- Main body of a 170 mm toy quadcopter; 200,000 a year.
- Datum: centre of the underside, z up, nose to -y.
- Rotor axes at x, y = ±43. Propellers of 68 mm blow down past it.
- A motor pod meets z 0 at each. From the rotor axis: two 1.6 mm screw holes 6.9 inboard and 7 to either side; two 3.1 mm pegs at radius 8.7, 120° from inboard. Gears 10.9 and 4.1 mm across, the small one 6.9 inboard, turn up to z 4.3. Under the small one, the rim of the 7 mm motor can stands at z 1 and must be kept from rising.
- Motor leads, two of 0.6 mm, leave the pod 11.2 inboard of the rotor axis and must reach the board with their plug, 4.25 x 2.5 mm.
- An LED strip, 2.7 mm wide, is glued round each rotor axis at radius 38.
- Upper shell: skirts 82.2 mm inside round each rotor axis; screw bosses at radius 35 on x and y. From each rotor axis: two 1.5 mm sockets at radius 39.8, 120° from inboard; four beads in the skirt, 90, 150, 210 and 270° from inboard, that snap 0.35 mm under the floor's edge.
- Board: underside z 3.5, 1.6 mm holes at radius 15.3, bearings 68, 158, 248, 338°.
- Down from the board through the floor, sizes in x and y: cell socket, 5.9 x 4.4 mm, at y 20.5; USB socket, 2.45 x 7.5, at x -20.5; infrared receiver in its hood, 4.6 x 5.6, at y -20.4. The board's barometer needs air from below.
- Eye sleeves, 4.4 mm, on x and y at z 4, mouths at 56.
- Cell cover below: hook at y -27, 1.7 mm screw at y 29.2.
- Load: up to 20 N upward, 6.9 inboard of one rotor axis, from a hard landing or a hand leaning on the top.

So many neighbours at fixed places, at this volume, call for one injection moulding in ABS. The floor is 1.05 mm thick and flat underneath, which gives a simple parting plane.

The wash has to pass, so each gear collar hangs on only three struts, 5.4 mm wide and 3.9 high, hollow from below. The inboard strut takes most of a landing and has walls of 1.3 mm; the others have 0.9. Taken alone over 25 mm, with both ends held, it sees 20 x 25 / 2 = 250 N mm on a modulus of about 7 mm³, or 36 MPa. That is close enough to ABS's limit to need a test.

The motor leads lie in that strut, pinched by ribs, and their plug goes up through a window in the floor. Two ribs carry the strut's walls past the window. The pods' pegs enter the hollow outer struts.

Pointed pins, 4.2 mm long, guide the shell down. A tongue and a rib hold each eye sleeve.

CAD program (CadQuery, mm):

```python
"""Lower frame. Heights are from the ground under the craft's feet: the underside, z 0 in the brief, is at BASE_Z = 28."""

import math
import cadquery as cq

WALL, FLOOR_T = 0.9, 1.05  # ABS walls, and flat floors that the melt must cross
DRAFT = 0.7  # degrees
LEAN = math.tan(math.radians(DRAFT))
GATE_WELL_D, GATE_WELL_H, SPRUE_D, SPRUE_STUB = 5.5, 0.8, 3, 0.7  # a shell's sprue is nipped off in a well, which holds its stub below the face
ROTOR_PITCH = 86
ROTOR_R = ROTOR_PITCH / math.sqrt(2)
RING_OUT, RING_IN = 42, 37  # radii
RING_MID = (RING_OUT + RING_IN) / 2
BASE_Z = 28
SEAM_Z = 32
FLOOR_Z = BASE_Z + FLOOR_T
FLOOR_R = RING_OUT - WALL - 0.15  # the frame's floor lies inside the shell's skirt
WEB_END = 56
RING_PIN_R = 39.8
RING_PIN_D = 1.4
RING_PIN_L = 4.2
RING_PIN_NOSE = 1.2
CATCHES, CATCH_ARC, CATCH_LAP, CATCH_Z = (90, 150, 210, 270), 8, 0.35, BASE_Z + 0.6  # beads in the skirt snap under the floor's edge
STRUT_W, STRUT_H, STRUT_ROUND = 5.4, 3.9, 2
STRUT_STEP = 120
STRUT_BLEND = [(5, 0), (2, 0.35), (0, 1.2)]  # distance from the root, and how much wider a strut is there on each side
LEAD_STRUT_WALL = 1.3  # the inboard strut takes most of a landing
CUP_R = 6.8
CUP_TOP = 35
EDGE_ROUND = 0.6
LOBE_R, LOBE_TOP = 4.8, 33.5
EAR_X = 6.9
EAR_Y = 7
EAR_D = 4.2
EAR_BOSS_H = 4.3
POD_PEG_R = 8.7
POD_PEG_D = 3.1
PINCH_X, PINCH_GAP = (18, 30), 1  # ribs that pinch the pair of motor leads in the strut
PLUG_WAY_X, PLUG_WAY_L, PLUG_WAY_W = 40.6, 4.7, 3.6  # a motor's plug goes up through the floor here
ROOT_RIB_T, ROOT_RIB_END = 1.3, 46.5  # two ribs carry the inboard strut's walls past that window into the floor
MODULE = 0.3
PINION_TEETH = 11
WHEEL_TEETH = 35
MOTOR_X = MODULE * (PINION_TEETH + WHEEL_TEETH) / 2
MOTOR_D = 7
MOTOR_TOP = 29
LUG_R, LUG_W, LUG_Z = 2.6, 2, MOTOR_TOP + 0.3  # two lugs in the collar lie over the can's rim
ROTORS = [(315, -1, 206), (225, 1, 335), (135, -1, 22), (45, 1, 15)]
PILOT_D, CLEAR_D, BOSS_D, COUNTERBORE_D = 1.1, 1.6, 3.2, 4.1
SHELL_SCREW_R, SHELL_SCREW_Z = 35, 29.5
GUARD_D, GUARD_TOP, CLIP_D = COUNTERBORE_D + 2 * WALL, 32.4, 1  # a cup round each shell screw; a post pinches the eye's leads against it
CAPTIVE_D = 1.7
CAPTIVE_L = 8
CAPTIVE_HOLE = 1.35
EYE_D = 4.4
EYE_L = 4.8
EYE_FLANGE_T = 0.7
EYE_NOSE = 1.1
TONGUE_W, EYE_SEAT_D = 5.7, EYE_D - 0.1  # the shells squeeze the soft sleeve
SHRINK_T = 0.3
RECEIVER_Y = -20.4
RECEIVER_W = 4
RECEIVER_L = 5
BELLY_L = 54
HOOK_W, HOOK_LAP = 6, 1.2
COVER_SCREW_Y = 29.2
COVER_EAR_H = 4.4
VENT_Y, VENT_L, VENT_W, VENT_STEP = 21.5, 4, 1.2, 2.6
BOARD_R = 18
BOARD_T = 0.8
BOARD_Z = 31.5
CHARGE_TAB = 180
BOARD_TOP = BOARD_Z + BOARD_T
RIM_R = 15.3  # the board's posts stand on this circle
SCREW_POSTS, PEG_POSTS = (158, 338), (68, 248)  # the screws stand beside the cell, not over it
CELL_PLUG = dict(w=5.9, d=4.4, h=5.5, pitch=2.0, pin=0.8, hole=1.0, proud=7.2)  # BT2.0; the leads leave the plug's grip sideways
CELL_SOCKET_Y = 20.5
USB_R = 20.5
USB_W = 7.5
USB_D = 2.45


def turn(angle):
    return cq.Location((0, 0, 0), (0, 0, 1), angle)


def shift(x, y=0):
    return cq.Location((x, y, 0))


AT_ROTOR = [turn(bearing) * shift(ROTOR_R) * turn(180) for bearing, _, _ in ROTORS]
EARS = [shift(EAR_X, side * EAR_Y) for side in (1, -1)]
AT_EARS = shift(EAR_X) * turn(90)
OUTER_STRUTS = (STRUT_STEP, -STRUT_STEP)
AT_OUTER_STRUTS = [turn(a) for a in OUTER_STRUTS]
AT_CATCH = [turn(a - CATCH_ARC / 2) for a in CATCHES]
AT_QUARTERS = [turn(a) for a in (0, 90, 180, 270)]
AT_SHELL_SCREWS = [quarter * shift(SHELL_SCREW_R) for quarter in AT_QUARTERS]
USB_PLACE = turn(CHARGE_TAB) * shift(USB_R) * turn(90)


def polar(radius, angle):
    return radius * math.cos(math.radians(angle)), radius * math.sin(math.radians(angle))


def placed(part, places):
    """Copies of a part, one at each place."""
    return cq.Workplane(obj=cq.Compound.makeCompound([part.val().moved(place) for place in places]))


def turned(points, angle=360):
    """A section of (radius, height) points, revolved about Z."""
    return cq.Workplane("XZ").polyline(points).close().revolve(angle, (0, 0, 0), (0, 1, 0))


def post(d, root, tip, lean=LEAN):
    """A round boss or core pin, d across at the height root, that narrows toward the height tip."""
    small = d / 2 - lean * abs(tip - root)
    low, high = (d / 2, small) if tip > root else (small, d / 2)
    z0, z1 = min(root, tip), max(root, tip)
    return turned([(0, z0), (low, z0), (high, z1), (0, z1)])


def slab(length, width, z0, z1):
    return cq.Workplane(origin=(0, 0, z0)).rect(length, width).extrude(z1 - z0)


def peg(d, root, tip, lead_in=0.3, lean=0.6):
    """A straight peg with a lead-in."""
    nose = tip - lead_in
    return turned([(0, root), (d / 2, root), (d / 2, nose), (d / 2 - lean * lead_in, tip), (0, tip)])


def rounded_boss(span, width, height):
    """A round or round-ended boss on the face between frame and pod, with its far edge rounded."""
    base = cq.Workplane(origin=(0, 0, BASE_Z))
    profile = base.slot2D(span + width, width) if span else base.circle(width / 2)
    return profile.extrude(height, taper=DRAFT).faces(">Z").edges().fillet(EDGE_ROUND)


def strut_section(inset=0.0, wider=0.0):
    half, top, rounding = STRUT_W / 2 - inset + wider, BASE_Z + STRUT_H - inset, STRUT_ROUND - inset
    return (
        cq.Sketch()
        .polygon([(-half, BASE_Z), (half, BASE_Z), (half - 0.3, top), (0.3 - half, top), (-half, BASE_Z)])
        .vertices(">Y")
        .fillet(rounding)
    )


def strut_channel(wall, x0, x1):
    return cq.Workplane("YZ", origin=(x0, 0, 0)).placeSketch(strut_section(wall)).extrude(x1 - x0)


def strut(root):
    """From the collar at root to the ring, and blended into both."""
    stations = [(root + x, wider) for x, wider in STRUT_BLEND[::-1]] + [(RING_IN + 0.3 - x, wider) for x, wider in STRUT_BLEND]
    sections = [strut_section(wider=wider).moved(cq.Location((0, 0, x))) for x, wider in stations]
    return cq.Workplane("YZ").placeSketch(*sections).loft(ruled=True)


def spider():
    """One ring's inner wall and floor, its three struts and the collar round the gears."""
    part = strut(MOTOR_X + LOBE_R / 2)
    outer = strut(CUP_R / 2)
    for place in AT_OUTER_STRUTS:
        part = part.union(placed(outer, [place]))
    for x, radius, top in ((0, CUP_R, CUP_TOP), (MOTOR_X, LOBE_R, LOBE_TOP)):
        part = part.union(placed(rounded_boss(0, 2 * radius + 0.1, top - BASE_Z), [shift(x)]))
    part = part.union(placed(rounded_boss(2 * EAR_Y, EAR_D - 0.2, EAR_BOSS_H), [AT_EARS]))  # ears for the pod's screws
    for x, radius in ((0, CUP_R), (MOTOR_X, LOBE_R)):
        part = part.cut(placed(post(2 * (radius - WALL - 0.02), CUP_TOP, BASE_Z), [shift(x)]))

    lug = slab(LUG_W, LOBE_R - WALL / 2 - LUG_R, LUG_Z, LUG_Z + FLOOR_T)
    part = part.union(placed(lug, [shift(MOTOR_X, side * (LUG_R + LOBE_R - WALL / 2) / 2) for side in (1, -1)]))
    part = part.union(turned([(RING_IN - 0.05, BASE_Z), (FLOOR_R, BASE_Z), (FLOOR_R, FLOOR_Z), (RING_IN + WALL + 0.04, FLOOR_Z),
                              (RING_IN + WALL, SEAM_Z), (RING_IN, SEAM_Z)]))
    rib = (
        cq.Workplane("XZ")
        .polyline([(RING_IN + 0.3, BASE_Z), (ROOT_RIB_END, BASE_Z), (ROOT_RIB_END, FLOOR_Z), (ROTOR_R - BOARD_R, BOARD_Z - 0.4),
                   (RING_IN + 0.3, SEAM_Z - 0.1)])
        .close()
        .extrude(ROOT_RIB_T / 2, both=True)
    )
    part = part.union(placed(rib, [shift(0, side * (PLUG_WAY_W + ROOT_RIB_T) / 2) for side in (1, -1)]))
    ramp = turned([(FLOOR_R - 1.6, FLOOR_Z), (FLOOR_R, FLOOR_Z), (FLOOR_R - 0.4, FLOOR_Z + 0.6), (FLOOR_R - 1.4, FLOOR_Z + 0.6)], CATCH_ARC)
    part = part.union(placed(ramp, AT_CATCH))  # ramps for the skirt's beads
    pin = peg(RING_PIN_D, FLOOR_Z, FLOOR_Z + RING_PIN_L, RING_PIN_NOSE, 0.3)
    return part.union(placed(pin, [shift(*polar(RING_PIN_R, a)) for a in OUTER_STRUTS]))


def rotor_hollows():
    """What is open to the underside at one rotor: the struts' channels, the room under the lugs, rebates and pilot holes."""
    # the inboard strut carries the motor leads through collar and ring wall
    lead_way = strut_channel(LEAD_STRUT_WALL, MOTOR_X + MOTOR_D / 2 - 0.5, RING_IN + WALL + 0.6)
    pinches = [shift(x, side * (PINCH_GAP / 2 + 1)) for x in PINCH_X for side in (1, -1)]
    lead_way = lead_way.cut(placed(slab(WALL, 2, BASE_Z, SEAM_Z), pinches))
    # a degree longer than its bead at each end
    floor = FLOOR_R - CATCH_LAP - 0.15
    rebate = turned([(floor, BASE_Z), (RING_OUT, BASE_Z), (RING_OUT, CATCH_Z), (floor, CATCH_Z)], CATCH_ARC + 2)
    channel = strut_channel(WALL, POD_PEG_R - POD_PEG_D / 2 - 0.1, RING_IN - 0.2)
    return (
        lead_way
        .union(placed(rebate, [place * turn(-1) for place in AT_CATCH]))
        .union(placed(post(2 * (LOBE_R - WALL) + 0.1, BASE_Z, LUG_Z), [shift(MOTOR_X)]))
        .union(placed(channel, AT_OUTER_STRUTS))
        .union(placed(post(PILOT_D, BASE_Z, BASE_Z + EAR_BOSS_H - WALL, lean=0), EARS))
    )


def window(length, width, rounding):
    """A round-cornered opening through the floor."""
    return slab(length, width, BASE_Z, FLOOR_Z).edges("|Z").fillet(rounding)


def make_lower_frame():
    # the tongue in a web's face and a rib behind it take the eye's flange between them
    tongue = (
        cq.Workplane("YZ")
        .polyline([(-TONGUE_W / 2 - 0.05, BASE_Z), (TONGUE_W / 2 + 0.05, BASE_Z), (TONGUE_W / 2 - 0.05, SEAM_Z), (0.05 - TONGUE_W / 2, SEAM_Z)])
        .close()
        .extrude(WALL)
    )
    eye_seat = cq.Workplane("YZ", origin=(WEB_END, 0, SEAM_Z)).circle(EYE_SEAT_D / 2).extrude(EYE_L, both=True)
    cradle = placed(tongue, [shift(WEB_END - WALL - 0.1), shift(WEB_END - EYE_NOSE - EYE_FLANGE_T - 0.1 - WALL)]).cut(eye_seat)

    web_w = 2 * (WEB_END - WALL - 0.1)
    frame = (
        slab(web_w, web_w, BASE_Z, FLOOR_Z)
        .cut(placed(post(2 * RING_MID, BASE_Z, FLOOR_Z, lean=0), AT_ROTOR))
        .union(placed(spider(), AT_ROTOR))
        .union(placed(cradle, AT_QUARTERS))
    )

    clip_place = shift(0, GUARD_D / 2 + PINCH_GAP + CLIP_D / 2 - 0.03)
    frame = (
        frame
        .union(placed(post(GUARD_D, BASE_Z, GUARD_TOP), AT_SHELL_SCREWS))
        .cut(placed(post(BOSS_D + 0.8, GUARD_TOP, SHELL_SCREW_Z + WALL, lean=0.12), AT_SHELL_SCREWS))
        .cut(placed(post(CLEAR_D, BASE_Z, SEAM_Z, lean=0), AT_SHELL_SCREWS))
        .union(placed(peg(CLIP_D, FLOOR_Z, SEAM_Z), [place * clip_place for place in AT_SHELL_SCREWS]))
        .union(post(GATE_WELL_D + 2 * FLOOR_T + 0.4, FLOOR_Z, FLOOR_Z + GATE_WELL_H, lean=0.6))
    )

    screw_posts = [shift(*polar(RIM_R, a)) for a in SCREW_POSTS]
    peg_posts = [shift(*polar(RIM_R, a)) for a in PEG_POSTS]
    cover_screw = [shift(0, COVER_SCREW_Y)]
    captive_top = BASE_Z + CAPTIVE_L - COVER_EAR_H + 0.6
    frame = (
        frame
        .union(placed(post(BOSS_D, FLOOR_Z, BOARD_Z), screw_posts))
        .cut(placed(post(PILOT_D, BASE_Z, BOARD_Z, lean=0), screw_posts))
        .union(placed(post(2.4, FLOOR_Z, BOARD_Z), peg_posts))
        .union(placed(peg(CLEAR_D - 0.2, BOARD_Z, BOARD_TOP + 0.5), peg_posts))
        .union(placed(post(2 * CAPTIVE_D, FLOOR_Z, captive_top + WALL), cover_screw))
    )

    frame = (
        frame
        .cut(post(GATE_WELL_D, BASE_Z, BASE_Z + GATE_WELL_H, lean=0.3))
        .cut(placed(rotor_hollows(), AT_ROTOR))
        .cut(placed(post(COUNTERBORE_D + 0.05, BASE_Z, SHELL_SCREW_Z), AT_SHELL_SCREWS))
        .cut(placed(post(CAPTIVE_HOLE, BASE_Z, captive_top, lean=0), cover_screw))
        .union(post(SPRUE_D, BASE_Z + GATE_WELL_H, BASE_Z + GATE_WELL_H - SPRUE_STUB))
    )

    hook_l = HOOK_LAP + WALL + 0.5
    vents = (
        cq.Workplane(origin=(0, VENT_Y, BASE_Z))
        .pushPoints([(-2.5 * VENT_STEP, 0), (2.5 * VENT_STEP, 0)])
        .slot2D(VENT_L, VENT_W, 90)
        .extrude(FLOOR_T)
    )
    return (
        frame
        .cut(placed(window(CELL_PLUG["w"] + 1.5, CELL_PLUG["d"] + 1.4, 0.6), [shift(0, CELL_SOCKET_Y)]))
        .cut(placed(window(USB_W + 0.8, USB_D + 0.8, 0.4), [USB_PLACE]))
        .cut(placed(window(RECEIVER_W + 2 * SHRINK_T + 0.6, RECEIVER_L + 2 * SHRINK_T + 0.6, 0.4), [shift(0, RECEIVER_Y)]))
        .cut(placed(window(PLUG_WAY_L, PLUG_WAY_W, 0.4), [place * shift(PLUG_WAY_X) for place in AT_ROTOR]))
        # the cover's hook goes through here
        .cut(placed(slab(HOOK_W + 0.4, hook_l, BASE_Z, FLOOR_Z), [shift(0, -BELLY_L / 2 - 0.1 + hook_l / 2)]))
        .cut(vents)  # air for the barometer
    )


result = make_lower_frame()
```
